- Datum: the bracket's flat top, at the point where the leg's axis crosses it. x points outboard along the arm, y across it.
- Above: two flat clamp blocks under the arm tube, each 10 mm long and 54 mm wide, centred at x = ±18. Four M4 screws come down through them at x = ±18, y = ±23.
- An M4 screw from below at x = -18, y = 0 must pass up into the arm tube, to keep the leg plumb.
- Below: the leg's socket, with an M16 × 1.5 stud 16 mm long and a 24 mm shoulder. Its axis leans 33 degrees outboard from square to the top.
- Load: in a hard landing, 730 N straight up at the foot, 409 mm down the leg's axis. The arm itself rises by 2 degrees.
- Wet stubble, mud and crop chemicals.
- 400 needed a year.

The foot's 730 N acts at 35 degrees to the leg. It bends the joint by 730 × sin 35° × 385 mm = 161 N m. The stud alone shouldn't carry that, so the bracket gives the socket's shoulder a flat face to bear on, square to the leg and 24 mm down its axis.

I mill it from 6061 in three set-ups: the top and screw holes; then, turned over, the outline, the flange's underside and the block; then, tilted by 33 degrees, the slanted face and its M16 thread. Anodising protects it.

An 8 mm flange, 48 × 54 mm, spans both clamp blocks. All four clamp screws and the plumbing screw thread into it, so no nuts are needed. Under it stands a block 26 mm wide, which leaves 5 mm of metal on each side of the M16 thread and backs the whole shoulder. The thread runs right through, so the tap needs no blind end.

CAD program (FreeCAD, mm):

```python
"""Leg bracket. Its top lies on z = 0, under the two clamp blocks; the leg's axis passes through the origin."""

import FreeCAD as App
import Part
from FreeCAD import Vector

CLAMP_W = 54
CLAMP_BOLT_Y = 23
LEG_CLAMP_X = (196, 232)
LEG_KEY_X = LEG_CLAMP_X[0]
LEG_SPLAY = 33
LEG_X = sum(LEG_CLAMP_X) / 2
BRACKET_FLANGE, BRACKET_W, BRACKET_FACE, BRACKET_HEEL = (48, 8), 26, 24, -7
SOCKET_STUD = (16, 16)


def spot(place, *point):
    """Where a point, given from a place's own origin and axes, lies in the bracket."""
    return place.multVec(Vector(*point))


def rounded_block(x_min, x_max, width, depth):
    """A block under z = 0, centred on y = 0, with its upright edges rounded."""
    block = Part.makeBox(x_max - x_min, width, depth, Vector(x_min, -width / 2, -depth))
    return block.makeFillet(3, [e for e in block.Edges if e.BoundBox.ZLength > depth / 2])


SIDES = (-CLAMP_BOLT_Y, CLAMP_BOLT_Y)
BRACKET_HOLES = [(x - LEG_X, y) for x in LEG_CLAMP_X for y in SIDES]
BRACKET_KEY = (LEG_KEY_X - LEG_X, 0)

face = App.Placement(Vector(0, 0, 0), App.Rotation(Vector(0, 1, 0), -LEG_SPLAY)) * App.Placement(
    Vector(0, 0, -BRACKET_FACE), App.Rotation()
)
toe, heel = spot(face, BRACKET_W / 2, 0, 0), spot(face, -BRACKET_W / 2, 0, 0)

flange = rounded_block(-BRACKET_FLANGE[0] / 2, round(toe.x), CLAMP_W, BRACKET_FLANGE[1])
boss = rounded_block(BRACKET_HEEL, round(toe.x), BRACKET_W, -round(heel.z))
bracket = flange.fuse(boss).removeSplitter()

below = Part.makeBox(2 * BRACKET_W, 2 * BRACKET_W, BRACKET_W, Vector(-BRACKET_W, -BRACKET_W, -BRACKET_W))
socket = Part.makeCylinder(SOCKET_STUD[0] / 2, 2 * BRACKET_FACE)
cuts = [tool.transformed(face.toMatrix()) for tool in (below, socket)]
for x, y in [*BRACKET_HOLES, BRACKET_KEY]:
    cuts.append(Part.makeCylinder(4 / 2, BRACKET_FLANGE[1] + 2, Vector(x, y, -BRACKET_FLANGE[1] - 1)))

for tool in cuts:
    bracket = bracket.cut(tool)

result = bracket.removeSplitter()
Part.show(result)
```
